- Floor of a snake robot's head; everything in the head stands on it. One a year, for dry indoor use.
- Datum: nose panel, centre line, underside. Sizes are mm back / mm out.
- Cheeks: inner faces from 12.8/34.3 to 84.1/57.5. Each takes two 2.5 mm screws into this part's edge, 4 and 71.5 mm along, 3 mm up.
- Two PVC walls, 10.5 to 15.5 out, carry the head. Their toes, 6 mm high, start 70 back; a hinge lug lies between them from 119 back.
- Bulkhead: 70 wide, 26 to 31 back, with 2.5 mm screws from below at 28.5/27.
- Circuit board: 2.5 mm screws at 39/26 and 97/26.
- Sensor posts, 7 × 5 mm: at 5/18.5 and 95.5/52.8.
- Sensor faces to guard: 1.5 ahead of the nose panel, and 59.2 out at 114 back.
- A turning neck cover needs the space beyond 132 back, within 46 of centre.
- Load: the head, 0.4 kg, and knocks.

Screws into the edge set the thickness. In 6 mm PVC a 2 mm pilot leaves 2 mm above and below, and it goes 10 mm deep. The sheet is milled from the top, and the edge pilots are drilled afterwards. PVC also takes the cement of walls and posts.

The outline is a bumper. The round nose reaches 10 mm ahead of the panel, and the sides swell to 61.5 mm at 112 mm back, 2.3 mm beyond the flank sensors. The rear is cut back to 132 mm within 46 mm of the centre, for the neck cover.

Two slots 5.1 mm wide take the walls' toes from 70 mm back. From 110 mm a notch 31 mm wide opens the rear for the hinge lug. Bulkhead and sensor posts stand in pockets 3 mm deep, half the thickness, so they are located before screws or cement hold them. Bulkhead screws have 2.8 mm clearance holes; the board's have 2 mm pilots.

The model, in FreeCAD:

```python
"""Head base."""

import math

import FreeCAD as App
import Part
from FreeCAD import Vector

HEAD_LENGTH = 142  # nose panel to the neck's hinge
BOARD = 5  # what enters a notch is faced to this from the thick board
THICK_BOARD = 6
SKIN = 1
GLUE_GAP = 0.1  # a notch is so much wider than what is cemented into it
RELIEF_R = 1.6  # clears the router's radius out of inside corners
INSIDE_R = 2
LARGE_PILOT, LARGE_CLEAR = 2, 2.8  # for 2.5 screws for plastics
SPINE_IN = 10.5  # inner face of a wall
SPINE_OUT = SPINE_IN + BOARD
HEAD_PCB_X = 68
HEAD_PCB_HOLES = [(x, y) for x in (-29, 29) for y in (-26, 26)]
BASE_Z = 19
BASE_TOP = BASE_Z + THICK_BOARD
BASE_NOSE_X, BASE_WIDEST, BASE_END = -10, (112, 61.5), 132
BASE_HEEL = (136.5, 58.5)
BASE_COLLAR = [(BASE_HEEL[0], 52), (BASE_END, 46), (BASE_END, 0)]  # its rear edge clears the neck's cover
CHEEK_X, CHEEK_Y, CHEEK_SPLAY, CHEEK_L = 12.5, 35.3, 18, 75  # its front edge, and its angle in plan
CHEEK_SCREWS = [(4, BASE_Z + 3), (71.5, BASE_Z + 3)]
HOOD_START, HOOD_END = 67, BASE_HEEL[0]
HOOD_FRONT, HOOD_REAR = (58, 94), (57.5, 99)  # half width and crown
HOOD_SPLAY = math.degrees(math.atan2(HOOD_FRONT[0] - HOOD_REAR[0], HOOD_END - HOOD_START))
FLANK_SENSOR_X = 114
BULKHEAD_X = 26
BULKHEAD_FOOT_W = 70
BULKHEAD_SCREWS = [(BULKHEAD_X + BOARD / 2, y) for y in (-27, 27)]  # from below: it lifts out with camera and scanner
WALL_TOE = 70
BASE_NOTCH_X = 110
POST_W = 7
POST_SINK = 3
SENSOR_H = 13
SENSOR_HOLES = 37
SENSOR_EAR_T = 1.5
SENSOR_Z = BASE_TOP + SENSOR_H / 2
X, Y, Z = Vector(1, 0, 0), Vector(0, 1, 0), Vector(0, 0, 1)


def pos(x, y, z=0):
    return App.Placement(Vector(x, y, z), App.Rotation())


def facing(origin, normal, x_dir):
    """The place of a part whose z axis points along normal."""
    return App.Placement(origin, App.Rotation(x_dir, normal.cross(x_dir), normal, "ZXY"))


SIDES = (-1, 1)  # left, right


def cheek_point(side, along, z, out=0):
    """A point on a cheek: so far from its front edge, so high, and so far outside it."""
    a = math.radians(CHEEK_SPLAY)
    return Vector(
        CHEEK_X + along * math.cos(a) - out * math.sin(a),
        side * (CHEEK_Y + along * math.sin(a) + out * math.cos(a)),
        z,
    )


def on_cheek(side, along, z, out=0):
    here = cheek_point(side, along, z, out)
    return facing(here, cheek_point(side, along, z, out + 1) - here, (cheek_point(side, along + 1, z, out) - here) * -side)


def sensor_place(side):
    """A fixed range sensor: z looks out, y is up, the ears lie against the inside of the skin. Side 0 is the nose."""
    if not side:
        return facing(Vector(SKIN, 0, SENSOR_Z), X * -1, Y * -1)
    splay = math.radians(HOOD_SPLAY)
    out = Vector(math.sin(splay), side * math.cos(splay), 0)
    half = HOOD_FRONT[0] - (FLANK_SENSOR_X - HOOD_START) * math.tan(splay)
    return facing(Vector(FLANK_SENSOR_X, side * half, SENSOR_Z) - out * SKIN, out, Z.cross(out))


SENSOR_EARS = [(0, -1), (0, 1), (-1, -1), (1, 1), (-1, 1), (1, -1)]  # sensor and ear: four on posts, two with nuts
POSTS = [sensor_place(side) * pos(ear * SENSOR_HOLES / 2, 0, -SENSOR_EAR_T - BOARD) for side, ear in SENSOR_EARS[:4]]


def mortise(x0, x1, y0, y1, bottom=-1):
    """A notch or mortise with its play for cement and its four reliefs, from bottom up through the board's top."""
    x0, x1, y0, y1 = x0 - GLUE_GAP / 2, x1 + GLUE_GAP / 2, y0 - GLUE_GAP / 2, y1 + GLUE_GAP / 2
    height = THICK_BOARD + 1 - bottom
    box = Part.makeBox(x1 - x0, y1 - y0, height, Vector(x0, y0, bottom))
    # each corner comes with the diagonal that points into the open
    corners = [(x0, y0, 1, 1), (x1, y0, -1, 1), (x0, y1, 1, -1), (x1, y1, -1, -1)]
    reliefs = [
        Part.makeCylinder(RELIEF_R, height, Vector(x + dx * RELIEF_R * 0.65, y + dy * RELIEF_R * 0.65, bottom))
        for x, y, dx, dy in corners
    ]
    return box.multiFuse(reliefs).removeSplitter()


def holes(places, diameter):
    """Cutters for through holes in the board."""
    return [Part.makeCylinder(diameter / 2, THICK_BOARD + 2, Vector(x, y, -1)) for x, y in places]


def drill_at(places, diameter, depth):
    """Cutters for holes along each place's z axis, so deep to either side of it."""
    drill = Part.makeCylinder(diameter / 2, 2 * depth, Vector(0, 0, -depth))
    return [drill.transformed(place.toMatrix()) for place in places]


BASE_PILOTS = [pos(0, 0, -BASE_Z) * on_cheek(side, *at, -SKIN) for side in SIDES for at in CHEEK_SCREWS]
BASE_PILOT_DEPTH = 10


def base_seats():
    """The pockets in the head base that the bulkhead and the sensor posts stand in."""
    bottom = THICK_BOARD - POST_SINK
    yield mortise(BULKHEAD_X, BULKHEAD_X + BOARD, -BULKHEAD_FOOT_W / 2, BULKHEAD_FOOT_W / 2, bottom)
    for place in POSTS:
        middle, way = (place * pos(0, 0, BOARD / 2)).Base, place.Rotation.multVec(X)
        seat = App.Placement(Vector(middle.x, middle.y, 0), App.Rotation(Z, math.degrees(math.atan2(way.y, way.x))))
        yield mortise(-POST_W / 2, POST_W / 2, -BOARD / 2, BOARD / 2, bottom).transformed(seat.toMatrix())


front, rear = (cheek_point(1, along, 0, -SKIN) for along in (0, CHEEK_L))
outline = [(front.x, front.y), (rear.x, rear.y), BASE_WIDEST, BASE_HEEL, *BASE_COLLAR]
left, right = ([Vector(x, side * y, 0) for x, y in outline] for side in SIDES)
edges = [
    Part.Arc(left[0], Vector(BASE_NOSE_X, 0, 0), right[0]).toShape(),
    Part.LineSegment(right[0], right[1]).toShape(),
    Part.Arc(right[1], right[2], right[3]).toShape(),
    *Part.makePolygon(right[3:] + left[-2:2:-1]).Edges,
    Part.Arc(left[3], left[2], left[1]).toShape(),
    Part.LineSegment(left[1], left[0]).toShape(),
]
base = Part.Face(Part.Wire(edges)).extrude(Vector(0, 0, THICK_BOARD))

# upright edges of the heels and the collar
corners = [
    e
    for e in base.Edges
    if abs(e.CenterOfMass.z - THICK_BOARD / 2) < 0.01
    and e.CenterOfMass.x > BASE_END - 1
    and abs(e.CenterOfMass.y) > SPINE_OUT
]
base = base.makeFillet(INSIDE_R, corners)

notch = Part.makeBox(
    HEAD_LENGTH - BASE_NOTCH_X, 2 * SPINE_OUT, THICK_BOARD + 2, Vector(BASE_NOTCH_X, -SPINE_OUT, -1)
)
base = base.cut(notch)
for y in (-SPINE_OUT, SPINE_IN):
    base = base.cut(mortise(WALL_TOE, HEAD_LENGTH, y, y + BOARD))
for seat in base_seats():
    base = base.cut(seat)

drills = holes([(HEAD_PCB_X + x, y) for x, y in HEAD_PCB_HOLES], LARGE_PILOT)
drills += holes(BULKHEAD_SCREWS, LARGE_CLEAR)
drills += drill_at(BASE_PILOTS, LARGE_PILOT, BASE_PILOT_DEPTH)
for drill in drills:
    base = base.cut(drill)

result = base.removeSplitter()
Part.show(result)
```
